A light guard frame surrounds the suction cups of a robot's board gripper. Four cross members carry its two long side rails, which are 16 mm wide, weigh 2 kg each and have centre lines 1,080 mm apart. Each cross member hangs from two short posts, 315 mm either side of the middle. The outermost two sit 1,342 mm from the gripper's centre, next to cups whose edge reaches 1,325 mm. The cups move up and down and must not touch. All of it counts against the payload. The four in each gripper add up to 2,400 a year.

The tightest place is beside the outer cups: 17 mm from the member's centre line to the cup's edge. A 16 mm square bar takes 8 of those and leaves 9 mm, so the cup can rise past it.

The load is small. Each end holds at most half a rail, about 10 N, 225 mm outside its post. That bends the bar with about 2.2 N m, or less than 4 MPa, so what remains is strength for knocks. Solid 6061-T6 bar in this size needs no end caps and welds easily, and it weighs 0.7 kg.

It is sawn to 1,080 − 16 = 1,064 mm, so it fits between the side rails, and its square ends butt against them flush. Nothing is drilled; posts and rails are welded on.

The model, in build123d:

```python
"""Guard rung, the cross member: it lies along x from one end, so its middle is at x = 532."""

from collections import namedtuple
from math import acos, atan2, cos, hypot, pi, radians, sin, tan
from build123d import *

O, X, Y, Z = Vector(0, 0, 0), Vector(1, 0, 0), Vector(0, 1, 0), Vector(0, 0, 1)
CUT = Mode.SUBTRACT


def facing(at, out=Z, across=None):
    """The place at a point whose z points out."""
    return Location(Plane(Vector(at), x_dir=across or (Y if abs(out.X) > 0.9 else X), z_dir=out))


def both(size):
    return (-size, size)


Seat = namedtuple("Seat", "at out d height rough fit", defaults=(0, False))  # floor's middle; rough: the hole before
Flat = namedtuple("Flat", "at out length width along", defaults=(X,))
Rebate = namedtuple("Rebate", "at out size corner height width")  # a step of this width round a cored window
Scoop = namedtuple("Scoop", "at out size")  # a flat in a rear wall, cut from below by a disc, which runs out at both ends
Cone = namedtuple("Cone", "at out d depth")  # a countersink of 60 degrees in the mouth of a bore
Groove = namedtuple("Groove", "at out d width bore")
Channel = namedtuple("Channel", "at out d")  # for an O-ring in a face; d: inner wall
Slot = namedtuple("Slot", "at out width depth")  # round-ended, along x
PITCH = {4: 0.7, 5: 0.8, 6: 1, 8: 1.25, 10: 1.5, 12: 1.75, 16: 2, 20: 2.5, 24: 3}
DRILL_POINT, DISC = 0.3, 100
STOCK = 4
LEAD_IN = 1
SHAFT_TAPER = 30
GLAND_WIDTH = 4
GLAND_DEPTH = 2.4
DOWEL_SLIDE = 2  # a slot is so much longer than wide


def tap_drill(d, pitch=None):
    return round(d - (pitch or PITCH[d]), 1)


GUARD = 16
GUARD_Y = 540
GUARD_WIDTH = 2 * GUARD_Y - GUARD


def polygon(corners):
    """A face through corners (u, v), or (u, v, radius) where they are rounded."""
    points, turns = [Vector(*c[:2]) for c in corners], []
    for k, (corner, p) in enumerate(zip(corners, points)):
        if len(corner) == 2:
            turns.append([p])
            continue
        a, b = (points[k - 1] - p).normalized(), (points[(k + 1) % len(points)] - p).normalized()
        half, r = acos(a.dot(b)) / 2, corner[2]
        turns.append([p + a * (r / tan(half)), p + (a + b).normalized() * (r / sin(half) - r), p + b * (r / tan(half))])
    return closed(turns)


def closed(turns):
    outline = []
    for turn, following in zip(turns, turns[1:] + turns[:1]):
        if len(turn) == 3:
            outline.append(Edge.make_three_point_arc(*turn))
        outline.append(Edge.make_line(turn[-1], following[0]))
    return Face(Wire(outline))


def belt(circles):
    """A face bounded by a belt that runs anticlockwise round circles (u, v, radius); a negative radius is a hollow."""
    leaves = [atan2(b[1] - a[1], b[0] - a[0]) - acos((a[2] - b[2]) / hypot(b[0] - a[0], b[1] - a[1])) for a, b in zip(circles, circles[1:] + circles[:1])]
    turns = []
    for k, (u, v, r) in enumerate(circles):
        wrap = (leaves[k] - leaves[k - 1]) % (2 * pi) - 2 * pi * (r < 0)
        turns.append([Vector(u + r * cos(t), v + r * sin(t)) for t in (leaves[k - 1] + wrap * f for f in (0, 0.5, 1))])
    return closed(turns)


def oblong(u0, u1, v0, v1, r):
    return polygon([(u0, v0, r), (u1, v0, r), (u1, v1, r), (u0, v1, r)])


def panel(size, r, less=0):
    return oblong(*both(size[0] / 2 - less), *both(size[1] / 2 - less), r)


def spun(profile, at=O, out=Z):
    """The solid of a half section of (radius, height)."""
    return facing(at, out) * Solid.revolve(Plane.XZ * polygon(profile), 360, Axis.Z)


def rod(d, z0, z1, at=O, out=Z):
    return Solid.make_cylinder(d / 2, z1 - z0, Plane(facing(Vector(at) + out * z0, out)))


def block(xs, ys, zs):
    return Solid.make_box(abs(xs[1] - xs[0]), abs(ys[1] - ys[0]), abs(zs[1] - zs[0]), Plane((min(xs), min(ys), min(zs))))


def drilled_depth(holes):
    """How far the drill's full diameter goes."""
    return holes.depth + 3 * holes.pitch


def cutter(feature):
    """What one machined feature takes away."""
    if isinstance(feature, Flat):
        return [facing(feature.at, feature.out, feature.along) * block(both(feature.length / 2), both(feature.width / 2), (0, STOCK + 1))]
    if isinstance(feature, Rebate):
        return [facing(feature.at, feature.out) * Solid.extrude(panel(feature.size, feature.corner), Z * (feature.height + 1))]
    if isinstance(feature, Scoop):
        length, height = feature.size
        return [Solid.extrude(Pos(feature.at - Z * height / 2) * belt([(-DISC / 2, y, DISC / 2) for y in both(length / 2)]), Z * height)]
    if isinstance(feature, Cone):
        return [spun([(0, -feature.depth - 1), *[(feature.d / 2 + (feature.depth + z) * tan(radians(SHAFT_TAPER)), z) for z in (-feature.depth - 1, 1)], (0, 1)], feature.at, feature.out)]
    if isinstance(feature, Groove):
        return [rod(feature.d, 0, feature.width, feature.at, feature.out)]
    if isinstance(feature, Channel):
        r = feature.d / 2
        return [spun([(r, -GLAND_DEPTH), (r + GLAND_WIDTH, -GLAND_DEPTH), (r + GLAND_WIDTH, 1), (r, 1)], feature.at, feature.out)]
    if isinstance(feature, Slot):
        outline = belt([(x, 0, feature.width / 2) for x in both(DOWEL_SLIDE / 2)])
        return [facing(feature.at + feature.out, feature.out) * Solid.extrude(outline, -Z * (feature.depth + 1))]
    if isinstance(feature, Seat):
        r, h = feature.d / 2, feature.height
        mouth = [(r, h - LEAD_IN), (r + LEAD_IN + 0.5, h + 0.5), (0, h + 0.5)] if feature.fit else [(r, h + 1), (0, h + 1)]
        return [spun([(0, 0), (r, 0), *mouth], feature.at, feature.out)]
    r, core, deep = feature.d / 2, (tap_drill(feature.d, feature.pitch) if feature.pitch else feature.d) / 2, drilled_depth(feature)
    end = [(0, -feature.depth)] if feature.through else [(core, -feature.depth), (core, -deep)] * bool(feature.pitch) + [(0, -deep - 2 * core * DRILL_POINT)]
    return [spun([(0, 1), (r, 1), (r, -feature.depth), *end], p, feature.out) for p in feature.points]


def machine(features):
    if features:
        add([solid for feature in features for solid in cutter(feature)], mode=CUT)


width = GUARD
height = GUARD
length = GUARD_WIDTH
wall = 0
features = ()

with BuildPart() as piece:
    with BuildSketch(Plane.YZ):
        Rectangle(width, height)
        if wall:
            Rectangle(width - 2 * wall, height - 2 * wall, mode=CUT)
    extrude(amount=length)
    machine(features)

result = piece.part
```
